- Final gear and output shaft of a steering servo: 0.33 N·m at stall, 100 rpm, 90° each way.
- All heights are from the underside of its teeth.
- Driver: PA6-GF30 pinion, 10 teeth, module 0.5, 25°, tip 6.12 mm, 8.45 mm away, 230 rpm. Above it, from 4.6 to 7.3 mm, its wheel reaches to 3.18 mm from this axis.
- Lower bearing: outer ring 7 × 2 mm, from 0, turns with this part.
- Upper bearing: bore 6 mm, from 7.6 to 10.1 mm; it must slide off.
- Position sensor: 2 mm shaft with flats 1.2 mm apart, from 1.8 to 5.4 mm, driven without play.
- Fixed stops between 4.65 and 7.6 mm high, starting 5.1 mm to either side of the axis, their faces 1.2 mm from it toward the driver.
- Horn: 25-tooth servo spline, 5.8 mm, above a case top at 11.1 mm; 2.5 mm tapping screw.
- Greased; 200,000 a year.

One acetal moulding joins teeth, shaft, stop tab and spline, so no joint can work loose between gear and horn. Acetal runs well against plain nylon, but the glass fibres in this pinion are abrasive and wear it. Grease slows that; a life test must show how much play the teeth gain. The 4.4 mm face holds the estimated root stress to 45 MPa at stall, against about 65 that it bears.

The spline is the thinnest part of the shaft. On a 5.3 mm root with a 2.0 mm screw hole, 0.33 N·m gives about 12 MPa of shear.

The lower bearing is pressed into a ribbed pocket inside the gear, close under the tooth force. The upper journal is 5.94 mm, 0.06 mm under its bearing's bore. Moulded acetal of this size scatters by about 0.05 mm either way, so at 5.98 mm some shafts would come out up to 0.03 mm too large and jam in the ring. At 5.94 mm even the largest, 5.99 mm, slides; the smallest, 5.89 mm, rocks slightly, with 0.11 mm of play in the ring. The shoulder below it covers only 130°, on the side of the tab, where the overlapping wheel never comes.

The tab is 2.4 mm wide, so its flank meets the stops at exactly 90°. In the sensor's slot, four small ribs squeeze the flats and take up all play.

The model, in build123d:

```python
"""Output gear."""

import math
from build123d import *

DRAFT = 0.5
LEAD_IN, SMALL_LEAD_IN = 0.3, 0.2
PLAY = 0.06  # a side, round the sensor's shaft
SMALL_GAP = 0.1
END_FLOAT = 0.15
CRUSH, CRUSH_ROOM = 0.1, 0.04  # on the diameter: the interference at crush ribs, and the room between them
CRUSH_R = 0.3
BEARING_RIBS = 8
WHEEL_4 = (0.5, 23, 0.23, 12.7, 10.58)
PRESSURE_ANGLE = 25
GEAR_1_FACE = 0.8
GEAR_2_FACE = 1.6
OUTPUT_FACE = 4.4
FACE_GAP = 0.2
DECK_TOP_Z = 15.9  # this and all heights named _Z in capitals are from the servo's underside; the part's own z = 0 is the underside of its teeth
GEAR_1_Z = DECK_TOP_Z + FACE_GAP
GEAR_2_Z = GEAR_1_Z + GEAR_1_FACE + FACE_GAP
GEAR_3_Z = GEAR_2_Z + GEAR_2_FACE + FACE_GAP
OUTPUT_Z = GEAR_3_Z
SHOULDER_D, SHOULDER_ANGLE = 6.8, 130  # on the tab's side only, where the driver's wheel never comes
SPLINE_D, SPLINE_ROOT_D, SPLINE_TEETH = 5.8, 5.3, 25  # 25-tooth servo spline
SPLINE_GAP, SPLINE_FLANK = 0.12, 36  # width of a gap's floor, and the lean of its flanks
SPLINE_Z, TOP_Z, SPLINE_ROUND = 30.8, 34.0, 0.9
HORN_HOLE_D, HORN_HOLE_DEPTH = 2.0, 8.0  # pilot for the horn's 2.5 tapping screw
TAB_W = 2.4
TAB_R = 6.2
TAB_H = 2.8
UPPER_BEARING, UPPER_BEARING_Z = (6.0, 10.0, 2.5), 26.5  # MR106
LOWER_BEARING = (4.0, 7.0, 2.0)  # MR74
RING_T, RING_RELIEF, RING_PRESS, RING_PLAY = 0.6, 0.15, 0.04, 0.06  # the play exceeds the moulded journal's scatter of 0.05 either way
POT_SHAFT_D = 2.0
POT_FLATS = 1.2
POT_TOP_Z = 24.3
ABOVE = (Align.CENTER, Align.CENTER, Align.MIN)


def level(z):
    return Plane.XY.offset(z)


def drafted_round(d, x, z0, z1, mode=Mode.ADD, angle=DRAFT):
    """A boss or bore on the centre plane, d across at z0, that narrows toward z1."""
    height = abs(z1 - z0)
    with Locations(Location((x, 0, z0), (0 if z1 > z0 else 180, 0, 0))):
        Cone(d / 2, d / 2 - height * math.tan(math.radians(angle)), height, align=ABOVE, mode=mode)


def lead_in(d, x, z, way, size=LEAD_IN):
    """Chamfers the mouth of a bore that runs from z upward (way 1) or downward (way -1)."""
    with Locations(Location((x, 0, z), (0 if way > 0 else 180, 0, 0))):
        Cone(d / 2 + size, d / 2 - size, 2 * size, align=ABOVE, mode=Mode.SUBTRACT)


def ribbed_bore(d, ribs, room=CRUSH_ROOM):
    """The section of a moulded seat that grips a steel part, d across, by crush ribs; a negative room is a light press between them."""
    with BuildSketch() as section:
        Circle((d + room) / 2)
        with PolarLocations((d - CRUSH) / 2 + CRUSH_R, ribs):
            Circle(CRUSH_R, mode=Mode.SUBTRACT)
    return section.sketch


def gear_outline(row, tooth_at):
    """An involute spur gear with full-round roots, one tooth pointing to the angle tooth_at."""
    module, teeth, shift, tip_d, root_d = row
    alpha, step = math.radians(PRESSURE_ANGLE), 2 * math.pi / teeth
    tip_r, root_r, base_r = tip_d / 2, root_d / 2, module * teeth / 2 * math.cos(alpha)

    def polar(r, angle):
        return Vector(r * math.cos(angle), r * math.sin(angle))

    def half_tooth(r):
        roll = math.acos(base_r / r)
        return (math.pi / 2 + 2 * shift * math.tan(alpha)) / teeth + math.tan(alpha) - alpha - math.tan(roll) + roll

    def floor(r):
        """The radius down to which the round reaches that is tangent to both flanks of a gap at r."""
        gap = step / 2 - half_tooth(r)
        lean = gap + math.acos(base_r / r)
        return r * (math.cos(gap) - math.sin(gap) * (1 - math.sin(lean)) / math.cos(lean))

    start_r = max(base_r, root_r)
    while floor(start_r) < root_r:
        start_r += module / 1000
    radii = [start_r + (tip_r - start_r) * (k / 4) ** 1.5 for k in range(5)]
    edges = []
    for k in range(teeth):
        middle = math.radians(tooth_at) + k * step
        rising, falling = ([polar(r, middle + side * half_tooth(r)) for r in radii] for side in (-1, 1))
        edges += [Edge.make_spline(rising), Edge.make_line(rising[-1], falling[-1]), Edge.make_spline(falling[::-1]),
                  Edge.make_three_point_arc(falling[0], polar(root_r, middle + step / 2), polar(start_r, middle + step - half_tooth(start_r)))]
    return Face(Wire(edges))


def wheel_outline(row, toward):
    """The large gear of a mesh, a gap facing its pinion."""
    return gear_outline(row, toward + 180 / row[1])


seat_z, spline_z, top = UPPER_BEARING_Z - OUTPUT_Z, SPLINE_Z - OUTPUT_Z, TOP_Z - OUTPUT_Z
journal_d, journal_l = UPPER_BEARING[0] - RING_PLAY, UPPER_BEARING[2]
_, pocket_d, pocket_h = LOWER_BEARING
reach = SPLINE_D - SPLINE_ROOT_D
mouth = SPLINE_GAP / 2 + reach * math.tan(math.radians(SPLINE_FLANK))
with BuildPart() as spline:
    with Locations((0, 0, spline_z)):
        Cylinder(SPLINE_D / 2, top - spline_z, align=ABOVE)
    fillet(spline.edges().group_by(Axis.Z)[-1], SPLINE_ROUND)
    with BuildSketch(level(spline_z)):
        with PolarLocations(SPLINE_ROOT_D / 2, SPLINE_TEETH):
            Polygon((0, -SPLINE_GAP / 2), (reach, -mouth), (reach, mouth), (0, SPLINE_GAP / 2), align=None)
    extrude(amount=top - spline_z, mode=Mode.SUBTRACT)
with BuildPart() as gear:
    # Wheel, stop tab and shoulder. The shoulder ends short of the upper bearing: the shaft's end float
    extrude(wheel_outline(WHEEL_4, 180), OUTPUT_FACE)
    with BuildSketch(level(OUTPUT_FACE)):
        Circle(TAB_R)
        Rectangle(2 * TAB_R, TAB_W, align=(Align.MIN, Align.CENTER), mode=Mode.INTERSECT)
    extrude(amount=TAB_H)
    with Locations(Location((0, 0, OUTPUT_FACE), -SHOULDER_ANGLE / 2)):
        Cylinder(SHOULDER_D / 2, seat_z - END_FLOAT - OUTPUT_FACE, SHOULDER_ANGLE, align=None)
    # Shaft: drafted below and above the plain journal, on which the upper bearing slides
    drafted_round(journal_d, 0, seat_z, OUTPUT_FACE, angle=-DRAFT)
    with Locations((0, 0, seat_z)):
        Cylinder(journal_d / 2, journal_l, align=ABOVE)
    drafted_round(journal_d, 0, seat_z + journal_l, spline_z)
    add(spline.part)
    drafted_round(HORN_HOLE_D, 0, top, top - HORN_HOLE_DEPTH, Mode.SUBTRACT)
    lead_in(HORN_HOLE_D, 0, top, -1, SMALL_GAP)
    # Pocket of the lower bearing, and the slot whose ribs grip the potentiometer's flats without play
    extrude(ribbed_bore(pocket_d, BEARING_RIBS, -RING_PRESS), pocket_h, mode=Mode.SUBTRACT)
    Cylinder(pocket_d / 2 - RING_T, pocket_h + RING_RELIEF, align=ABOVE, mode=Mode.SUBTRACT)
    lead_in(pocket_d - CRUSH, 0, 0, 1)
    with BuildSketch():
        Circle(POT_SHAFT_D / 2 + PLAY)
        Rectangle(2 * POT_SHAFT_D, POT_FLATS + CRUSH_ROOM, mode=Mode.INTERSECT)
        with GridLocations(POT_SHAFT_D / 2, POT_FLATS - CRUSH + 2 * CRUSH_R, 2, 2):
            Circle(CRUSH_R, mode=Mode.SUBTRACT)
    extrude(amount=POT_TOP_Z + END_FLOAT + SMALL_GAP - OUTPUT_Z, mode=Mode.SUBTRACT)
    lead_in(POT_FLATS + SMALL_LEAD_IN, 0, pocket_h + RING_RELIEF, 1)

result = gear.part
```
